At four places in a welding robot, cable bundles must be tied down firmly before they cross a moving joint. Each place offers a flat face with two M5 threads 46 mm apart, and the smallest face is 64 by 20 mm. The bundles are 12 to 31 mm across and run along the line through the two threads. They are held by ordinary cable ties, which need a way underneath. The bundles twist and tug with every movement, and their sleeves must not chafe. Some of the places are open to spatter. One part should serve all four, which makes 2,400 a year.

One shape for four places suggests a small hat of strip steel, screwed down at both feet. The bundle lies lengthwise on its crown, and the ties pass underneath.

I cut it from 1.5 mm DC01, 14 wide and 62 long when formed. The crown is 28 long and 11 high. That leaves a tunnel 25 by 9.5 mm, enough for several ties side by side. Since the bundle also runs over the feet, the screws must stay low: a button head ends 4.25 mm above the face, almost 7 mm below the cables.

The feet have 5.5 mm holes at 46 mm and rounded corners. The bends are formed over a mandrel with a 1.5 mm inside radius, which soft DC01 takes easily. Tumbling removes the laser's sharp edges, which would otherwise cut into the sleeves, and zinc plating follows.

The model, in FreeCAD:

```python
"""Tie bridge. A hat of strip steel; the harness lies along its crown and is tied to it."""

import math
import FreeCAD as App
import Part
from FreeCAD import Vector

CLEAR = {3: 3.4, 4: 4.5, 5: 5.5, 6: 6.6, 8: 9, 10: 11, 12: 13.5, 14: 15.5}
SHEET_CORNER = 4
BRIDGE_L, BRIDGE_SPAN, BRIDGE_CROWN, BRIDGE_H, BRIDGE_W, BRIDGE_T = 62, 46, 28, 11, 14, 1.5
BRIDGE_FEET = [(-BRIDGE_SPAN / 2, 0), (BRIDGE_SPAN / 2, 0)]


def bores(points, d, start, end):
    """A pattern of plain holes, or of pins."""
    return [Part.makeCylinder(d / 2, end - start, Vector(x, y, start)) for x, y in points]


def bent_section(corners, start, end):
    """Extrudes the section of a bent sheet; corners are (u, v, radius)."""
    points = [Vector(u, start, v) for u, v, r in corners]
    turns = []
    for i, (u, v, r) in enumerate(corners):
        p = points[i]
        back = (points[i - 1] - p).normalize()
        ahead = (points[(i + 1) % len(points)] - p).normalize()
        # every bend is a right angle
        middle = p + (back + ahead) * (r * (1 - math.sqrt(0.5)))
        turns.append((p + back * r, middle, p + ahead * r))
    edges = []
    for corner, a, b in zip(corners, turns, turns[1:] + turns[:1]):
        if corner[2]:
            edges.append(Part.Arc(*a).toShape())
        edges.append(Part.LineSegment(a[2], b[0]).toShape())
    return Part.Face(Part.Wire(edges)).extrude(Vector(0, end - start, 0))


t, crown, end = BRIDGE_T, BRIDGE_CROWN / 2, BRIDGE_L / 2
half = [(crown - t, BRIDGE_H - t, t), (crown - t, 0, 2 * t), (end, 0, 0), (end, t, 0), (crown, t, t), (crown, BRIDGE_H, 2 * t)]
bridge = bent_section(half + [(-x, z, r) for x, z, r in half[::-1]], -BRIDGE_W / 2, BRIDGE_W / 2)

# upright edges at the ends of the feet
foot_corners = [e for e in bridge.Edges if abs(e.CenterOfMass.x) > end - 0.01 and e.BoundBox.ZLength > t / 2]
bridge = bridge.makeFillet(SHEET_CORNER, foot_corners)
bridge = bridge.cut(bores(BRIDGE_FEET, CLEAR[5], 0, t))

result = bridge
Part.show(result)
```
